In a drone's outer-rotor motor, an aluminium bell spins on this shaft and carries the propeller, so drive torque never passes through it. Measure down from the bell's top face. The bell has a 12 mm hole, 10 mm long; then come a 2 mm spacer and two sealed ball bearings of 12 mm bore and 8 mm width, whose upper faces lie at 12 and 38 mm. The propeller hub leaves a recess 18.1 mm wide and 3 mm deep above the bell, and a speed controller lies 54.5 mm below. The propeller pulls upward with 215 N at up to 4,000 rpm, and the motor runs at up to 60 C in wet, corrosive spray. Assembly must not press through the bearings' balls. The trade needs 720 a year.

The propeller lifts the bell, and the bearings have to hold it down through the shaft. So the shaft has a head, 18 mm wide and 2.5 mm high, on top of the bell, and a groove for a 12 mm retaining ring just under the lower bearing. The 215 N passes between these two stops and doesn't depend on a press fit.

Stainless 420 can be hardened, here to 50 HRC, and resists the spray once passivated. The shaft is turned, hardened and ground.

In the bell it measures 12.05 mm, a press fit of 0.05 mm that keeps the rotor true; warming by 40 C costs only about 0.006 mm of it. A taper 1.5 mm long leads it in. Below that it is 11.98 mm, so it slides through both bearings and is held with retaining compound. A second groove under the head lets the grinding wheel run out. The lower end stops 4.5 mm above the controller.

CAD program (CadQuery, mm):

```python
"""Rotor shaft. z points up, and the bell's top face lies at z = 93."""

import cadquery as cq

HUB_TOP = 81
BEARING_W = 8
BEARINGS_Z = (47, HUB_TOP - BEARING_W)
BELL_FLOOR = 83
BELL_TOP = 93
SHAFT_D = 11.98
SHAFT_SEAT_D = 12.05
SHAFT_TAPER_L = 1.5
SHAFT_Z, SHAFT_HEAD_D, SHAFT_HEAD_H, GROOVE_D, GROOVE_W = 43, 18, 2.5, 11.5, 1.1


def lathe_shape(outline):
    """An outline of (radius, place along the axis), revolved."""
    return cq.Workplane("XZ").polyline(outline).close().revolve(360, (0, 0), (0, 1))


def make_tube(d, bore, length):
    return cq.Workplane("XY").circle(d / 2).circle(bore / 2).extrude(length)


GROOVES_Z = (BEARINGS_Z[0] - GROOVE_W, BELL_TOP - GROOVE_W)  # for a DIN 471 12 x 1 ring, and for the grinding wheel's run-out
SHAFT_OUTSIDE = [(SHAFT_D / 2 - 0.6, SHAFT_Z), (SHAFT_D / 2, SHAFT_Z + 1), (SHAFT_D / 2, BELL_FLOOR - SHAFT_TAPER_L), (SHAFT_SEAT_D / 2, BELL_FLOOR), (SHAFT_SEAT_D / 2, BELL_TOP),
                 (SHAFT_HEAD_D / 2, BELL_TOP), (SHAFT_HEAD_D / 2, BELL_TOP + SHAFT_HEAD_H)]

shaft = lathe_shape([(0, SHAFT_Z), *SHAFT_OUTSIDE, (0, BELL_TOP + SHAFT_HEAD_H)])
for z in GROOVES_Z:
    shaft = shaft.cut(make_tube(SHAFT_HEAD_D, GROOVE_D, GROOVE_W).translate((0, 0, z)))

result = shaft
```
